A trim panel fills a long recess in the bonnet of a toy rover and carries its forward-facing electronics. Datum: ground midway between the axles; x tailward, z up, in mm.

- Recess in the body: x -131 to -20, about 45 wide, its bottom rising from z 67 to about 123 at x -34. It is cut right through the body's 3 mm skin, so the panel forms its floor. The panel must follow it, end flush with the body's skin and be glued to the cut edge.
- Camera housing: a round sleeve, 28 mm across, widening slightly forward; axis along x at z 90; enters from behind.
- Infrared lamp: 5 mm LED with a 5.8 mm flange, looking forward at z 110.5.
- Two indicator lenses, from above: flange 7.4, stem 6.5; flange tops at (-50, z 127) and (-37, z 129.5).
- Microphone: 6 mm across, 2.7 thick, at x -44, y 8.5, z 122, needing a sound path.
- Load: a child's finger. Indoors.
- 50,000 a year.

This is a curved, visible panel with many small seats and hardly any load, so it is an ABS injection moulding. Its 2.2 mm wall follows the recess, and its edge is cut by the body's own outer surface, which makes it flush.

The camera's bore is 28.1 mm at the back and widens forward by 0.6° a side, to match the sleeve. The lamp sits in a tube of its own, with a step for its flange. Both run along x while the mould opens upward, so one slide cores the two together.

The indicators stand on a raised pad, in 6.6 mm holes with a ring round each. The pad and the lamp's tube are cored from below, which avoids thick lumps. The tube's core starts at x -78, which with its draft leaves 1 mm behind the flange's step at x -78.8; from x -79 it would leave only a sliver of that step at the top, 0.35 mm high. A 3.2 mm groove in front of the first indicator has its floor at z 124, about 1 mm over the pad's core; at z 121 it would break into the core and leave a hole of about 3 by 1.4 mm. The microphone has a 6.15 mm pocket underneath and a 1.6 mm sound hole.

Two rows of five small blocks flank the lamp's axis as decoration.

The model, in build123d:

```python
"""Bonnet panel."""

import math
from bisect import bisect
from functools import cache
from itertools import accumulate
from build123d import *

WALL = 2.2
DRAFT = 1.5
RIB_DRAFT = 0.6
GLUE = 0.05
HULL = [(-138, 8, 22, 30, 2.2), (-136, 17, 28, 48, 2.2), (-131, 27, 36, 68, 2.2), (-120, 39, 45, 89, 2.3), (-100, 51, 54, 110, 2.45), (-78, 58, 61, 123, 2.6), (-50, 63, 68, 132, 2.7),
        (-15, 66, 76, 136, 2.7), (30, 67, 82, 135, 2.7), (70, 66, 87, 134, 2.6), (106, 64, 90, 132, 2.5)]  # the flanks stand upright below the shoulder
HULL_FOOT = 20
TROUGH = [(-137, 9, 69), (-128, 15, 69.5), (-122, 17.5, 74), (-112, 19, 86), (-100, 20, 97), (-90, 20.5, 104.5), (-78, 21, 112), (-64, 21, 118), (-50, 21, 122), (-34, 20.5, 125.5), (-27, 19, 128), (-21, 15, 138)]
NOSE_CAMERA = (-103, 90)
NOSE_LAMP = (-89, 110.5)
SCOOP_R = 14
SCOOP_BACK = -91
STATUS_LIP = 0.4
BONNET_GATE = (-125.5, 0, 66.5)
PAD, PAD_HALF, STATUS, MICROPHONE = [(-59, 124.3), (-27, 130.5)], 14.5, [(-50, 127), (-37, 129.5)], (-44, 8.5, 122)
SUB = Mode.SUBTRACT


def tan(degrees):
    return math.tan(math.radians(degrees))


def XY(z):
    return Plane.XY.offset(z)


def YZ(x):
    return Plane.YZ.offset(x)


def XZ(y):
    """Sketches in x and z; its normal points to -y."""
    return Plane.XZ.offset(-y)


def rod(d, a, b, draft=0.0, mode=Mode.ADD):
    """A round boss or pin from a to b, d across at a and narrower toward b by the draft."""
    way = Vector(b) - Vector(a)
    plane = Plane(a, z_dir=way)
    add(Solid.make_cone(d / 2, d / 2 - way.length * tan(draft), way.length, plane) if draft else Solid.make_cylinder(d / 2, way.length, plane), mode=mode)


def bore(d, a, b, draft=0.0):
    rod(d, a, b, draft, SUB)


def outline(plane, points, r=0.0):
    """A closed figure of straight lines, its corners rounded by r; a point's third number rounds that corner alone."""
    plain = [point[:2] for point in points]
    face = Face(Wire.make_polygon(plain))
    face = face if face.normal_at().Z > 0 else Face(Wire.make_polygon(plain[::-1]))
    for u, v, radius in (point for point in points if len(point) == 3):
        face = face.fillet_2d(radius, face.vertices().sort_by_distance((u, v, 0))[:1])
    return plane * (face.fillet_2d(r, face.vertices()) if r else face)


def oblong(plane, u0, u1, v0, v1, r=0.0):
    return outline(plane, [(min(u0, u1), min(v0, v1)), (max(u0, u1), min(v0, v1)), (max(u0, u1), max(v0, v1)), (min(u0, u1), max(v0, v1))], r)


def spun(points, mode=Mode.ADD, plane=Plane.XZ, r=0.0):
    """Revolves a figure of (radius, height) points about the plane's second axis."""
    revolve(outline(plane, points, r), Axis(plane.origin, plane.y_dir), mode=mode)


def arch(x, half, shoulder, crown, full, foot=HULL_FOOT):
    """The section at x: drafted flanks up to the shoulder, and a superellipse over them."""
    flank = [(half, foot + (shoulder - foot) * k / 50) for k in range(50)]
    top = [(half * math.cos(t) ** (2 / full), shoulder + (crown - shoulder) * math.sin(t) ** (2 / full)) for t in (k * math.pi / 400 for k in range(200))]
    fine = [Vector(x, y * (1 - tan(DRAFT) * (z - foot) / 60), z) for y, z in flank + top + [(0, crown)]]
    run = [0, *accumulate((b - a).length for a, b in zip(fine, fine[1:]))]
    spots = [(bisect(run, s := run[-1] * k / 9) - 1, s) for k in range(9)]
    side = [fine[i] + (fine[i + 1] - fine[i]) * ((s - run[i]) / (run[i + 1] - run[i])) for i, s in spots]
    return closed(side + [fine[-1]] + [Vector(x, -p.Y, p.Z) for p in side[::-1]])


def closed(points):
    return Wire([Edge.make_spline(points, parameters=list(range(len(points)))), Edge.make_line(points[-1], points[0])])


def even(rows, count=22):
    """Rows at even steps, on curves that pass through the given ones and never overshoot them."""
    steps = [math.hypot(b[0] - a[0], max(abs(v - u) for u, v in zip(a[1:], b[1:]))) for a, b in zip(rows, rows[1:])]
    rates = [[(v - u) / h for u, v in zip(a, b)] for a, b, h in zip(rows, rows[1:], steps)]
    slopes = [rates[0], *([2 * p * q / (p + q) if p * q > 0 else 0 for p, q in zip(a, b)] for a, b in zip(rates, rates[1:])), rates[-1]]
    out = []
    for i in range(count):
        s, k = i * sum(steps) / (count - 1), 0
        while k < len(steps) - 1 and s > steps[k]:
            s, k = s - steps[k], k + 1
        t, h = s / steps[k], steps[k]
        out.append([(1 + 2 * t) * (1 - t) ** 2 * a + t * (1 - t) ** 2 * h * p + t * t * (3 - 2 * t) * b + t * t * (t - 1) * h * q for a, b, p, q in zip(rows[k], rows[k + 1], slopes[k], slopes[k + 1])])
    return out


def sloped(rows):
    """Each row with the rate at which its sizes change along x."""
    near = [(rows[max(k - 1, 0)], rows[min(k + 1, len(rows) - 1)]) for k in range(len(rows))]
    return [(row, [(v - u) / (b[0] - a[0]) for u, v in zip(a, b)]) for row, (a, b) in zip(rows, near)]


@cache
def hull(wall=0.0):
    """The shell's outer body, or what lies a wall inside it."""
    sections = []
    for (x, half, shoulder, crown, full), rate in sloped(even(HULL)):
        ahead, down = wall * rate[3] / math.hypot(1, rate[3]), wall / math.hypot(1, rate[3])
        sections.append(arch(x + ahead, half + rate[1] * ahead - wall * math.hypot(1, rate[1]), shoulder, crown - down, full, HULL_FOOT - wall))
    return Solid.make_loft(sections)


@cache
def trough(wall=0.0):
    """The hollow in the bonnet, or what lies a wall outside it."""
    sections = []
    for (x, half, floor), rate in sloped(even(TROUGH, 20)):
        ahead, down = wall * rate[2] / math.hypot(1, rate[2]), wall / math.hypot(1, rate[2])
        side = [(f * (half + 0.7 * wall), floor - down + 9 * f ** 6) for f in (1.2, 1.13, 1.05, 0.94, 0.78, 0.55, 0.28)]
        sections.append(closed([Vector(x + ahead, y, z) for y, z in side + [(0, floor - down)] + [(-y, z) for y, z in side[::-1]]]))
    return Solid.make_loft(sections)


def pad(inset):
    """The raised pad under the status lamps."""
    (x0, z0), (x1, z1) = PAD
    with BuildPart() as block:
        extrude(oblong(XY(112), x0 + inset, x1 - inset, inset - PAD_HALF, PAD_HALF - inset, 3 - inset), 22, taper=2)
        extrude(outline(XZ(0), [(x0, z0 - inset), (x1, z1 - inset), (x1, 140), (x0, 140)]), 20, both=True, mode=SUB)
    return block.part


@cache
def bonnet_hollow():
    """The trough, less what stands in it: pad, lamp rings, lamp tube and two rows of blocks."""
    x, z = NOSE_LAMP
    floor = [row[::2] for row in even(TROUGH, 400)]
    height = lambda at: floor[bisect(floor, [at])][1]
    with BuildPart() as hollow:
        add(trough())
        add(pad(0), mode=SUB)
        extrude(oblong(XY(124), PAD[0][0] - 1, STATUS[0][0], -1.6, 1.6), 6.5)  # a groove, which stays 1 mm above the pad's core
        for at, top in STATUS:
            bore(11, (at, 0, 118), (at, 0, top - STATUS_LIP), 3)
            rod(8, (at, 0, top - STATUS_LIP), (at, 0, top + 2), -3)
        with BuildSketch(YZ(x)):
            with BuildLine():
                top = ThreePointArc((-5.9, z + 0.2), (0, z + 5.9), (5.9, z + 0.2))
                Polyline(top @ 1, (6.3, z - 9), (-6.3, z - 9), top @ 0)
            make_face()
        extrude(amount=26, mode=SUB)
        for k in range(5):
            a, b = x + 5.6 * k, x + 5.6 * k + 4.4
            for y in (-8.5, 14.5):
                extrude(outline(XZ(y), [(a - 0.15, height(a) - 1.5), (a, height(a) + 3), (b, height(b) + 2.6), (b + 0.15, height(b) - 1.5)]), 6, mode=SUB)
    return hollow.part


@cache
def bonnet_back():
    """The panel's underside, cored below the pad and the lamp tube."""
    x, z = NOSE_LAMP
    with BuildPart() as back:
        add(trough(WALL))
        add(pad(2), mode=SUB)
        rod(2.6, BONNET_GATE, Vector(BONNET_GATE) + (0, 0, 3), -3)
        extrude(oblong(XY(98), x + 11, x + 20, -3.3, 3.3), z + 2.6 - 98, taper=1, mode=SUB)  # leaves 1 mm behind the lamp's flange
        rod(8.6, (*MICROPHONE[:2], MICROPHONE[2] - 1), (*MICROPHONE[:2], 127), -1)
        bore(6.15, (*MICROPHONE[:2], MICROPHONE[2] - 1), (*MICROPHONE[:2], MICROPHONE[2] + 2.7), RIB_DRAFT)
    return back.part


def bonnet_bores():
    """Along x, for the camera scoop and the infrared lamp."""
    x, z = NOSE_LAMP
    with BuildPart() as bores:
        rod(2 * SCOOP_R + 2 * GLUE, (SCOOP_BACK + 4, 0, NOSE_CAMERA[1]), (-170, 0, NOSE_CAMERA[1]), -RIB_DRAFT)
        spun([(0, -80), (4.8, -80), (4.7, 0), (3.05, 2.5), (2.95, 10.2), (2.6, 10.2), (2.55, 11.5), (0, 11.5)], plane=Plane((x, 0, z), x_dir=(0, 0, 1), z_dir=(0, 1, 0)))
    return bores.part


def bonnet_holes():
    with BuildPart() as holes:
        for x, top in STATUS:
            rod(6.6, (x, 0, 118), (x, 0, top + 1))
        rod(1.6, MICROPHONE, (*MICROPHONE[:2], 130))
    return holes.part


with BuildPart() as panel:
    add(bonnet_back())
    add(hull(), mode=Mode.INTERSECT)
    for hollow in (bonnet_hollow(), bonnet_bores(), bonnet_holes()):
        add(hollow, mode=SUB)

result = panel.part
```
